At eight corners of a pupil-built robot, a level plate meets an end frame that leans outward, with 120° between them on the inside. We need the piece that joins them, 40,000 a year. Counted from the line where its two outer faces meet, each face takes M3 screws at 6 and 16 mm. The screws come from outside through 1.6 mm of plate, often where no spanner reaches the inside. A hand on the robot loads each corner with up to 29 N, square to the leaning face. Pupils also want a position halfway between the two screws for their own builds.

With no room for a spanner, the bracket itself has to be the nut. I tap its holes M3 straight through 1.5 mm steel: three turns, which hold about as much as the screw.

It is a strip 8 mm wide with one bend to 120° and an inside radius of 1 mm. Both legs are 20 mm long with holes at 6, 11 and 16 mm, so it works either way round. The outer hole keeps 4 mm to the tip, the same as to the sides.

If both screws share the 29 N, it acts 11 mm up the leaning leg, and the level leg's first hole is the weakest section. The lever there is 11 + 6 x cos 60° = 14 mm, so it sees 406 N mm over (8 - 3) x 1.5² / 6 = 1.9 mm³, or 217 MPa. Soft DC01 can yield from about 140 MPa, so in that steel the bracket would be loaded up to 77 MPa too high, and a full hand could bend it for good. I therefore make it of HC300LA, 1.5 mm thick, which holds at least 280 MPa before it yields, 63 MPa more than the hand asks; that still needs a load test. 40,000 a year pay for a progressive die that pierces, taps and bends. This steel springs back more than DC01, so the die overbends it and lets it come back to 120°. Nickel plating keeps rust off.

CAD program (CadQuery, mm):

```python
"""Obtuse bracket."""

from math import cos, radians, sin, tan
import cadquery as cq

M3 = 3
SHEET, BEND_R = 1.5, 1  # HC300LA steel, as DC01 could yield under a hand; the tips have the bend's radius
BRACKET_W = 8
FOOT, FOOT_HOLES = 20, (6, 11, 16)
SLOPE = 60  # the end frame against the level plate


def bend_start(angle, sheet, radius):
    return (radius + sheet) / tan(radians(angle / 2))


def leg_plane(angle):
    return cq.Plane((0, 0, 0), (cos(radians(angle)), 0, sin(radians(angle))), (sin(radians(angle)), 0, -cos(radians(angle))))


def bracket(angle, width, hole, foot, foot_holes, leg, leg_holes, sheet=SHEET, radius=BEND_R):
    """The outer corner is the y axis; the foot lies along +x on z = 0, and the leg stands at the inner angle to it."""
    start = bend_start(angle, sheet, radius)
    part = (
        cq.Workplane("YZ", origin=(start, 0, 0))
        .moveTo(0, sheet / 2)
        .rect(width, sheet)
        .revolve(180 - angle, (0, radius + sheet), (1, radius + sheet))
    )
    for plane, length, holes in ((cq.Plane.XY(), foot, foot_holes), (leg_plane(angle), leg, leg_holes)):
        flange = (
            cq.Sketch()
            .push([((start + length) / 2, 0)])
            .rect(length - start, width)
            .reset()
            .vertices(">X")
            .fillet(radius)
            .reset()
            .push(holes)
            .circle(hole / 2, mode="s")
            .reset()
        )
        part = part.union(cq.Workplane(plane).placeSketch(flange).extrude(sheet))
    return part


def row(places, across=(0,)):
    return [(x, y) for x in places for y in across]


OBTUSE = (180 - SLOPE, BRACKET_W, M3, FOOT, row(FOOT_HOLES), FOOT, row(FOOT_HOLES))

result = bracket(*OBTUSE)
```
